Compressed air at up to 7 bar crosses the joint of a robot tool changer through eight 9 mm passages, and each needs a seal that closes when the two flat faces meet and opens when they part. The seal stays on the robot side, where the aluminium round the passage can be opened to 15 mm wide and 8 mm deep, as at two passages a mounting screw's counterbore begins 8.7 mm from the axis; opposite it lies a 90° cone, 20 mm wide at the face and narrowing to the 9 mm passage. It must not narrow the passage, has to stay put when the tool is pulled away, and should be changed by hand without tools; it meets oily air, coolant mist and 5 to 60 °C for a million closings. 9,600 are needed a year.

Oily air points to nitrile rubber, and 9,600 a year pay for a mould. It parts at the back of the flange, so no flash line crosses the sealing cone.

The seal stands 4.3 mm proud. Its shoulder is 16.2 mm across at 2.5 mm height, where the cone is only 20 − 2 × 2.5 = 15 mm wide, so the rubber is squeezed by 0.6 mm all round as the faces close. The end tapers to 11.4 mm to enter first. A flange of 18.6 mm, 1 mm thick, rests on the face; the cone is 18 mm wide at its front edge and squeezes that too. At the two passages beside a counterbore the flange's edge overhangs it by 0.6 mm; the shoulder, 8.1 mm from the axis, still has metal behind it.

The bore is 10 mm, wider than the passage.

A 13.8 mm shank grips in a 13 mm pocket 6 mm deep. At its end a 15 mm bead snaps into an undercut and keeps the seal from leaving with the tool. The bead's tapered end lets a thumb push it in.

The model, in CadQuery:

```python
"""Port seal. z = 0 is the robot side's face: the shank goes up into the pocket, the sealing end points down."""

import cadquery as cq

LEAD = 1  # the bead's end is so much smaller in radius than the shank
SEAL_BORE = 10
SEAL_STEPS = [(18.6, 0), (18.6, 1), (16.2, 1.7), (16.2, 2.5), (11.4, 4.3)]  # diameter, height over the face
SEAL_POCKET_D, SEAL_POCKET_L, SEAL_GRIP, SEAL_LEAD_L = 13, 6, 0.8, 1.5
SEAL_BEAD_D, SEAL_BEAD_L = 15, 2  # snaps into an undercut at the pocket's floor


def make_port_seal():
    shank, bead = (SEAL_POCKET_D + SEAL_GRIP) / 2, SEAL_BEAD_D / 2
    return (
        cq.Workplane("XZ")
        .polyline([
            (SEAL_BORE / 2, SEAL_POCKET_L), (shank - LEAD, SEAL_POCKET_L), (bead, SEAL_POCKET_L - SEAL_LEAD_L),
            (bead, SEAL_POCKET_L - SEAL_BEAD_L), (shank, SEAL_POCKET_L - SEAL_BEAD_L), (shank, 0),
            *((d / 2, -h) for d, h in SEAL_STEPS), (SEAL_BORE / 2, -SEAL_STEPS[-1][1]),
        ])
        .close()
        .revolve(360, (0, 0, 0), (0, 1, 0))
    )


result = make_port_seal()
```
